A toy hand of about 315 g walks on its fingertips over tables, and its bare plastic tips would slide. We need a grip for the tips, the same piece in all five: 500,000 a year.

Every tip has the same round seat. Take its narrowest point, a 5.0 mm waist, as datum. Outward, the seat opens as a cone to 10.2 mm across at 1.5 mm, then flares at 45 degrees to the skin at 2.6 mm. Inward, it widens to 7.2 mm at 1 mm, where the plastic ends; 2 mm of free depth remains behind it for whatever holds the piece. The fingertip is rounded, so its skin falls away round the seat.

The grip must touch the table before the skin does, also when the finger leans. It takes 4 N, must go in by hand from outside and must not come out in play.

The piece has to grip, squeeze through a 5 mm waist and then stay put, so it must be soft. I mould it in TPE, which grips a table and strips off its own barb in the tool.

It is round, so it has no wrong way in. The head is 10 mm across and domed, and stands 1.2 mm above the skin. The skin falls away round it, so a leaning finger still lands on rubber; on a flat tip the edge of the seat, 12.4 mm across, would touch first from 13 degrees of lean.

Under the head a cone follows the seat down to a 4.9 mm neck and spreads the 4 N over the seat. Behind the waist comes a 6.4 mm barb. It has to shrink by 1.4 mm to pass, then opens into the widening behind. Its nose tapers to 4.2 mm, so it starts into the hole by itself. The whole piece is 5.7 mm long and ends 1.9 mm behind the waist, within the free depth.

The model, in CadQuery:

```python
"""Pad."""

import math

import cadquery as cq

PAD_D, PAD_DOME, PAD_WAIST, PAD_DEPTH, PAD_BARB = 10, 1.2, 5, 2.6, 6.4

r = PAD_WAIST / 2
rim = (PAD_D / 2, PAD_DEPTH - 0.6)
top = PAD_DEPTH + PAD_DOME

# spherical dome, level at the axis and ending at the rim
rise = top - rim[1]
dome_r = (rim[0] ** 2 + rise**2) / (2 * rise)
half = math.asin(rim[0] / dome_r) / 2
dome_mid = (dome_r * math.sin(half), top - dome_r * (1 - math.cos(half)))

pad = (
    cq.Workplane("XZ")
    .moveTo(0, top)
    .lineTo(0, -1.9)
    .lineTo(r - 0.4, -1.9)
    .lineTo(PAD_BARB / 2, -1.1)
    .lineTo(PAD_BARB / 2, -0.65)
    .lineTo(r - 0.05, 0)
    .lineTo(PAD_D / 2, PAD_DEPTH - 1.15)
    .lineTo(*rim)
    .threePointArc(dome_mid, (0, top))
    .close()
    .revolve(360, (0, 0, 0), (0, 1, 0))
)

result = pad
```
